Inside a diffusion pump, oil vapour rises through a stack of hollow stages and leaves through ring gaps. This stage covers one gap and carries the next. Heights are from the top of the lip below; radii are from the pump's axis.
- Lip below: outside radius 182. This stage stands on it on three spacers, 4 high and 10 across, with M5 screws at radius 166, 120° apart. The same screws hold a shield above, on spacers too. It must turn the vapour downward.
- Its own upper lip: top at height 210, outside radius 135, with three M5 clinch nuts (6.4 holes) at radius 119 and the same angles.
- A 90 mm tube passes up the middle, with vapour round it.
- Pump wall at radius 269.9; gas passes down between. The shield's rim, at radius 210, stands in the same passage.
- Vapour near 200 °C; yearly solvent wash.
- Load: upper stages and a 40 N spring.
- 150 a year.

One shell of 2 mm aluminium can be hood, neck and lip together. From its centre hole the profile never narrows toward the rim, so it can be spun over a mandrel that pulls straight out. Turning a piece 408 mm across would waste nearly all the metal.

The hood's flat sits on the spacers, which set the 4 mm gap, so spinning tolerance hardly affects it. Outside the lip a skirt 32 mm deep, 30° from vertical, turns the vapour down. It ends at radius 204, 66 mm from the wall; the shield's rim, at 210, leaves 60 mm for the gas.

A cone leads in to the neck, which rises to the upper lip. That lip's hole has a radius of 109, leaving 31,000 mm² round the tube for the vapour going up. Bends have a 4 mm inside radius. Screw holes are 5.5 mm in the hood and 6.4 in the lip.

CAD program (build123d, mm):

```python
"""Third stage. The top of the lip below, the brief's datum, is at z = 665 here."""

from math import cos, radians, sin, tan
from build123d import *

WELD_GAP = 0.2
FLOOR_Z = 82
NOZZLE_4, NOZZLE_3, NOZZLE_2, NOZZLE_1 = (225, 455), (182, 665), (135, 875), (45, 1140)
JET_T, JET_CORNER, JET_GAP, JET_SLOPE = 2, 4, 4, tan(radians(30))
LIP, SHOULDER, SKIRT, SCREW_INSET, JET_SCREW_AZ = 26, 34, 32, 16, (60, 180, 300)
STEP = JET_T + JET_GAP
CLINCH_HOLE = 6.4
FOOT_R = 250
FOOT_H = 45
BELL_R, BELL_TOP, BELL_LIFT = 94, 150, 3
CHIMNEY_D = 2 * NOZZLE_1[0]
ROD_HOLE = 8.5
SPRING_L = 16
COUPLING_NUT_H = 8
COUPLING_L = 23
CAP_Z = NOZZLE_1[1] + JET_GAP
COUPLING_Z = CAP_Z + JET_T + SPRING_L + COUPLING_NUT_H
COLD_Z, COLD_R, COLD_H, COLD_ANGLE, COLD_HOLE = COUPLING_Z + COUPLING_L, 90, 92, radians(8), 7
CLEAR = {2: 2.4, 4: 4.5, 5: 5.5, 6: 6.6, 25: 25.5}  # clearance holes


def polar(az, r, z=0):
    return Vector(r * cos(radians(az)), r * sin(radians(az)), z)


def mandrel(line):
    """The line with its corners rounded, so that the sheet bends at JET_CORNER either way."""
    points = [Vector(at) for at in line]
    radii = [JET_CORNER + JET_T * ((b - a).cross(c - b).Z > 0) for a, b, c in zip(points, points[1:], points[2:])]
    with BuildLine(mode=Mode.PRIVATE) as inside:
        FilletPolyline(*points, radius=radii)
    return Wire(inside.edges())


def spun(line):
    inside = mandrel(line)
    with BuildPart() as piece:
        with BuildSketch(Plane.XZ):
            with BuildLine():
                add(inside.offset_2d(JET_T, side=Side.LEFT))
            make_face()
        revolve(axis=Axis.Z)
    return piece.part


def hood(nozzle, neck, lift=0):
    """From the radius neck: a cone, the shoulder over a nozzle's lip, and the skirt that turns the jet down."""
    r, z = nozzle[0] + lift, nozzle[1] + JET_GAP + lift
    return [(neck, z + (r - SHOULDER - neck) / JET_SLOPE), (r - SHOULDER, z), (r + JET_T, z), (r + JET_T + SKIRT * JET_SLOPE, z - SKIRT)]


def lip(nozzle):
    r, z = nozzle
    return [(r - LIP, z - JET_T), (r - JET_T, z - JET_T)]


def topped(hole, line):
    return [(hole / 2, line[0][1]), *line]


SPUN = {
    "Jet base": [*lip(NOZZLE_4), (NOZZLE_4[0] - JET_T, FLOOR_Z + FOOT_H + (FOOT_R - NOZZLE_4[0]) / JET_SLOPE), (FOOT_R - JET_T, FLOOR_Z + FOOT_H), (FOOT_R - JET_T, FLOOR_Z)],
    "Fourth stage": lip(NOZZLE_3) + hood(NOZZLE_4, NOZZLE_3[0] - JET_T),
    "Third stage": lip(NOZZLE_2) + hood(NOZZLE_3, NOZZLE_2[0] - JET_T),
    "Third shield": topped(2 * (NOZZLE_2[0] + JET_GAP), hood(NOZZLE_3, NOZZLE_2[0] + 2 * JET_GAP, STEP)),
    "Second stage": topped(CHIMNEY_D + 2 * WELD_GAP, hood(NOZZLE_2, NOZZLE_1[0] + 2 * STEP)),
    "Second shield": topped(CHIMNEY_D + 2 * JET_GAP, hood(NOZZLE_2, NOZZLE_1[0] + 2.5 * STEP, STEP)),
    "Top cap": topped(ROD_HOLE, hood(NOZZLE_1, 0)[2:]),
    "Fractionating bell": topped(CHIMNEY_D + 2 * WELD_GAP, [(BELL_R - (BELL_TOP - FLOOR_Z - BELL_LIFT) * JET_SLOPE, BELL_TOP), (BELL_R, FLOOR_Z + BELL_LIFT)]),
    "Cold cap": topped(COLD_HOLE, [(COLD_R, COLD_Z), (COLD_R + COLD_H * tan(COLD_ANGLE), COLD_Z - COLD_H)]),
}
SCREWED_AT = {"Jet base": [(NOZZLE_4, 0)], "Fourth stage": [(NOZZLE_3, 0), (NOZZLE_4, 1)], "Third stage": [(NOZZLE_2, 0), (NOZZLE_3, 1)],
              "Third shield": [(NOZZLE_3, 2)], "Second stage": [(NOZZLE_2, 1)], "Second shield": [(NOZZLE_2, 2)]}
LAYER_HOLE = (CLINCH_HOLE, CLEAR[5], CLEAR[5])


def jet_screws(nozzle, lift=0):
    return [Pos(polar(az, nozzle[0] - SCREW_INSET, nozzle[1] + lift)) for az in JET_SCREW_AZ]


name = "Third stage"

with BuildPart() as piece:
    add(spun(SPUN[name]))
    for nozzle, layer in SCREWED_AT[name]:
        with Locations(*jet_screws(nozzle, layer * STEP)):
            Hole(LAYER_HOLE[layer] / 2, STEP)

result = piece.part
```
